In a pupil's robot car kit, this block joins two pieces that stand face to face, and carries others from above. Datum: the block's middle, x toward the two pieces, z up.

- The pieces' faces are at x = ±4.1. Each has holes along x at y = ±8, z = 0: 6.2 mm wide for the first 0.8 mm, then 4.8, open again from x = 11.1. Nothing may pass 11.9.
- From above, two 4.8 mm pins enter at x = 0, y = ±8. Half of a 5.9 mm collar sinks 0.8 below z = 4, and 5.1 mm lips spring open between z = -3.1 and -3.9.
- Keep a 4.8 mm way open along x at y = 0, for a user's own axle.

Children push it together and pull it apart by hand about 50 times, with at most 30 N a pin. We need 40,000 a year.

Four joints have to spring in and out 50 times, so the block and its pins are one acetal moulding. Loose pins would add four pieces to lose.

The body is three grid units long, 23.4 x 7.4 x 7.8 mm, and fits between the faces at ±4.1. Each pin is 4.78 mm across with a 3 mm bore, which leaves a 0.89 mm wall. A 1 mm slot lets its halves close while the 5.1 mm lips pass the 4.8 hole. The lips are ramped 30 degrees going in and 35 coming out, so a hand can also pull them. Two ribs at 4.88 take up the play. The pins end at x = 11.85.

The upright holes are counterbored at both ends, for collars and lips, and so is the middle one. The mould parts at half height, and a side core on each side draws two pin bores and half of the middle hole.

CAD program (build123d, mm):

```python
"""Pin block. Three units along y, with two upright holes, a level hole between them and four pins along x."""

import math
from functools import cache
from build123d import *

PITCH = 8
HALF = PITCH / 2
BEAM_W, BEAM_H = 7.4, 7.8
FACE = BEAM_H / 2
HOLE_D, CBORE_D, CBORE_DEPTH = 4.8, 6.2, 0.8
DRAFT = 0.6
SLOPE = math.tan(math.radians(DRAFT))
PIN_D, PIN_BORE, PIN_SHORT = 4.78, 3, 0.15
COLLAR_D, COLLAR_H = 5.9, 0.8
LIP_D, LIP_L, LIP_FLATS, LIP_LEAD, LIP_BACK = 5.1, 0.8, 2.4, 30, 35  # ramps in and out, in degrees to the axis
PIN_SLOT_W = 1
PIN_SLOT_L = 6
RIB_D, RIB_W = 4.88, 0.8  # friction ribs, tight in the hole


def outline(points, plane=Plane.XY):
    """A face through points; three points in a list are an arc."""
    with BuildSketch(plane) as sketch:
        with BuildLine():
            runs = [p if isinstance(p, list) else [p] for p in points]
            for run, after in zip(runs, runs[1:] + runs[:1]):
                if len(run) == 3:
                    ThreePointArc(*run)
                if math.dist(run[-1], after[0]) > 1e-6:
                    Line(run[-1], after[0])
        make_face()
    return sketch.sketch


def turned(points, axis=Axis.Z):
    """A solid of revolution: (radius, z) about Z, or (x, radius) about X."""
    with BuildPart() as solid:
        revolve(outline(points, Plane.XZ if axis == Axis.Z else Plane.XY), axis)
    return solid.part


@cache
def pin_hole(far_counterbore=True):
    """The standard hole along z, through one beam. It is drawn from both faces, or from +z alone if it has no far counterbore."""
    step, bore, seat = FACE - CBORE_DEPTH, HOLE_D / 2, CBORE_D / 2
    near = [(bore + SLOPE * step, step), (seat, step), (seat + SLOPE, HALF), (0, HALF)]
    far = [*[(r, -z) for r, z in near[::-1]], (bore, 0)] if far_counterbore else [(0, -step - 0.2), (bore - SLOPE * step / 1.2, -step - 0.2)]
    return turned(far + near)


def pin_slot(start, end):
    with BuildPart() as slot:
        with BuildSketch():
            with Locations(((start + end) / 2, 0)):
                SlotOverall(end - start, PIN_SLOT_W)
        extrude(amount=HALF, both=True)
    return slot.part


@cache
def pin_end(length):
    """A slotted end with its half of the collar, two friction ribs and two low lips, which are ramped both ways: a thumb pushes it in, and a pinch pulls it out."""
    tip, rise = length - PIN_SHORT, (LIP_D - PIN_D) / 2
    lip, nose = tip - LIP_L, PIN_D / 2 - 0.1
    back, lead = rise / math.tan(math.radians(LIP_BACK)), (LIP_D / 2 - nose) / math.tan(math.radians(LIP_LEAD))
    with BuildPart() as end:
        add(turned([(lip, 0), (lip, PIN_D / 2), (lip + back, LIP_D / 2), (tip - lead, LIP_D / 2), (tip, nose), (tip, 0)], Axis.X))
        Box(2 * length, LIP_D + 1, LIP_FLATS, mode=Mode.INTERSECT)
        with BuildSketch(Plane.YZ):
            Circle(RIB_D / 2)
            Rectangle(RIB_D + 1, RIB_W, mode=Mode.INTERSECT)
        extrude(amount=lip + back)
        add(turned([(0, 0), (0, COLLAR_D / 2), (COLLAR_H, COLLAR_D / 2), (COLLAR_H, PIN_D / 2), (tip - lead, PIN_D / 2), (tip, nose - 0.1), (tip, 0)], Axis.X))
        add(pin_bore(length), mode=Mode.SUBTRACT)
        add(pin_slot(max(length - PIN_SLOT_L, 1), length + PIN_SLOT_W), mode=Mode.SUBTRACT)
    return end.part


def pin_bore(length):
    return turned([(0, 0), (0, PIN_BORE / 2 - SLOPE * length), (length, PIN_BORE / 2), (length, 0)], Axis.X)


with BuildPart() as block:
    with BuildSketch():
        SlotOverall(2 * PITCH + BEAM_W, BEAM_W, rotation=90)
    extrude(amount=FACE, both=True, taper=DRAFT)
    with Locations(*[Pos(0, y) * Rot(0, 0, turn) for y in (-PITCH, PITCH) for turn in (0, 180)]):
        add(turned([(2, 0), (2, COLLAR_D / 2), (HALF, COLLAR_D / 2), (HALF, 0)], Axis.X))
        with Locations((HALF, 0)):
            add(pin_end(PITCH))
    with Locations((0, -PITCH), (0, PITCH), Rot(0, 90, 0)):
        add(pin_hole(), mode=Mode.SUBTRACT)

result = block.part
```
